Design the body of a small crawler that an outside magnetic field draws together and its own spring opens again; 20 are needed a year. It carries eight bonded magnetic films, 0.8 mm thick and 1.5 g in all. Measured from the front edge, at floor level on the centreline, six trapezoid films (17.4 mm wide below, 8.0 above, 7.0 along the slope) lie in pairs about ridges at 6.3, 44.2 and 69.5 mm, each ridge 16 mm high, with slopes of 42°. Two foot films, 8.2 mm wide across the body, rise rearward at 42° from the front edge, their outer edges running from 20 mm off the centreline to 14.4 mm at the first ridge. The films shorten the body by 12 mm with 0.058 N at the end of the stroke, of which 0.005 N is lost elsewhere. The bare stretches must fold along with the filmed ones, for 1000 dry indoor strokes, inside 90 × 50 × 20 mm.

Bare stretches must follow the filmed ones, so the body is a dual Miura fold in one piece: twelve pleats of 8.5 mm at 42°, which puts a ridge at every odd multiple of 6.32 mm. Flanks of 10 mm, a 5.7 mm pleat rise and the sheet's own thickness give the 16 mm height, and 10 mm feet flare out to carry the front films.

The sheet is a 0.25 mm cellulose and polyester nonwoven, relieved and cut by laser, gathered on a former and set warm. Only 0.053 N is left for the creases. At full thickness they would take over 1 N, so each is a 1.5 mm band relieved from the inner face to 0.09 mm, which cuts the stiffness 21 times. Dashes 0.6 mm wide leave 0.9 mm ties as the hinges and meet in a star at each corner. The relief leaves the outer face flat for bonding. The bands fold to about 150° before facets meet; an even stroke needs 132°. Whether the ties keep their angle for 1000 strokes must be tested on a coupon.

The model, in CadQuery:

```python
"""Folded sheet."""

import math
from itertools import combinations, pairwise
import cadquery as cq

CELLS = 6                       # a cell is one peak: a rising and a falling pleat
PLEATS = 2 * CELLS
PLEAT = 8.5                     # from one cross line to the next
CREST = 8.5                     # width of the back at a peak
VALLEY = 20                     # width of the back between two peaks
FLANK = 10                      # from the shoulder crease to the hip crease
FOOT = 10                       # from the hip crease to the edge
ZIGZAG = (VALLEY - CREST) / 2   # how far these creases run sideways in one pleat
NEAR, FAR = -1, 1               # the far flank and feet mirror the near ones
SHOULDER, HIP, TOE = 0, 1, 2    # the three zigzag lines along each side
SLOPE = 42                      # degrees at which the pleats rest. Unloaded it is straight and level; on uneven ground it droops and bends
PAPER = 0.25
BAND = 1.5                      # width of the relief in the inner face
WEB = 0.09                      # what it leaves; a coupon from the same sheet fixes the depth, at which each tie has 0.016 N mm a radian
DASH = 0.6                      # width of the dashes, which go through and meet in a star at each corner
TIE, TIE_PITCH = 0.9, 3.3       # the 324 ties between the dashes are the hinges


def sin(degrees):
    return math.sin(math.radians(degrees))


def cos(degrees):
    return math.cos(math.radians(degrees))


def flank_angle(slope):
    """Radians by which a cross line turns down at the shoulder, and out again at the hip."""
    return 2 * math.atan2(PLEAT * sin(slope), ZIGZAG)


PITCH, RISE = PLEAT * cos(SLOPE), PLEAT * sin(SLOPE)
WALL = PAPER / cos(SLOPE)       # the sheet's thickness in an upright section
OUTSIDE = WALL / 2
RELIEF = OUTSIDE - WEB / cos(SLOPE)  # the floor of the creases' bands


def folded(corner, face=0):
    """Where a corner lies in the folded sheet: in its middle, on its OUTSIDE face, or on the floor of the RELIEF."""
    line, row, side = corner
    turn = flank_angle(SLOPE)
    mitre = 0 if row == TOE else face * math.tan(turn / 2)
    y = (CREST if line % 2 else VALLEY) / 2 + (0, FLANK * math.cos(turn), FLANK * math.cos(turn) + FOOT)[row]
    z = WALL / 2 + RISE * (line % 2) + (FLANK * math.sin(turn) if row == SHOULDER else 0)
    return cq.Vector(line * PITCH, side * (y + mitre), z + face)


def cross_line(line):
    """The six corners of a cross line, from the near toe to the far one."""
    return [(line, row, side) for side in (NEAR, FAR) for row in (SHOULDER, HIP, TOE)[::side]]


def hat(line, face):
    """One face of the sheet's hat-shaped section at a cross line."""
    return [folded(corner, face) for corner in cross_line(line)]


def edges_of(polygon):
    return list(zip(polygon, polygon[1:] + polygon[:1]))


def plane_of(facet, place):
    """The plane of a folded facet: origin in its middle, x along its first edge, z out of its outer face."""
    a, b, c, d = map(place, facet)
    return cq.Plane((a + b + c + d) / 4, b - a, (b - a).cross(c - a))


def inset(facet, place, margin):
    """A facet in its own plane, with each edge moved inward by its margin."""
    plane = plane_of(facet, place)
    points = [plane.toLocalCoords(place(corner)) for corner in facet]
    ways = [(b - a).normalized() for a, b in edges_of(points)]
    margins = [margin(edge) for edge in edges_of(facet)]
    return [(p + (ways[k] * margins[k - 1] - ways[k - 1] * margins[k]) / ways[k - 1].cross(ways[k]).z).toTuple()[:2] for k, p in enumerate(points)]


FACETS = [[a, b, c, d] for line in range(PLEATS) for (a, d), (b, c) in zip(pairwise(cross_line(line)), pairwise(cross_line(line + 1)))]
CREASES = {tuple(sorted({*a} & {*b})): (a, b) for a, b in combinations(FACETS, 2) if len({*a} & {*b}) == 2}


def ties(length):
    """How many ties a crease of this length has."""
    return round(length / TIE_PITCH)


def dashes(length):
    """Where each dash of a crease starts and ends. The first and the last run through the corners."""
    pitch = length / ties(length)
    middles = [(k + 0.5) * pitch for k in range(ties(length))]
    return list(zip([-DASH / 2, *(m + TIE / 2 for m in middles)], [*(m - TIE / 2 for m in middles), length + DASH / 2]))


def band_margin(edge):
    return BAND / 2 if tuple(sorted(edge)) in CREASES else 0


def on_relief(corner):
    return folded(corner, RELIEF)


# Sixty facets in one piece: four creases meet at each of the 44 inner corners, so every pleat folds with its neighbours.
# The web runs through the whole outer face
sections = [
    cq.Wire.makePolygon(hat(line, RELIEF) + hat(line, OUTSIDE)[::-1], close=True)
    for line in range(PLEATS + 1)
]
web = cq.Solid.makeLoft(sections, True).clean()

# Between the bands the facets keep the sheet's thickness
panels = [
    cq.Workplane(plane_of(facet, on_relief))
    .polyline(inset(facet, on_relief, band_margin))
    .close()
    .extrude(WEB - PAPER)
    .val()
    for facet in FACETS
]
sheet = web.fuse(*panels).clean()

# The dashes
slits = []
for crease, facets in CREASES.items():
    start, end = (folded(corner, (RELIEF + OUTSIDE) / 2) for corner in crease)
    one, other = (plane_of(facet, folded).zDir for facet in facets)
    ridge = cq.Plane(start, end - start, one + other)
    for a, b in dashes((end - start).Length):
        slit = cq.Workplane(ridge).center((a + b) / 2, 0).box(b - a, DASH * ridge.zDir.dot(one), DASH * 1.5)
        slits.append(slit.val())
stars = slits[0].fuse(*slits[1:]).clean()
sheet = sheet.cut(*stars.Solids()).clean()

result = cq.Workplane(obj=sheet)
```
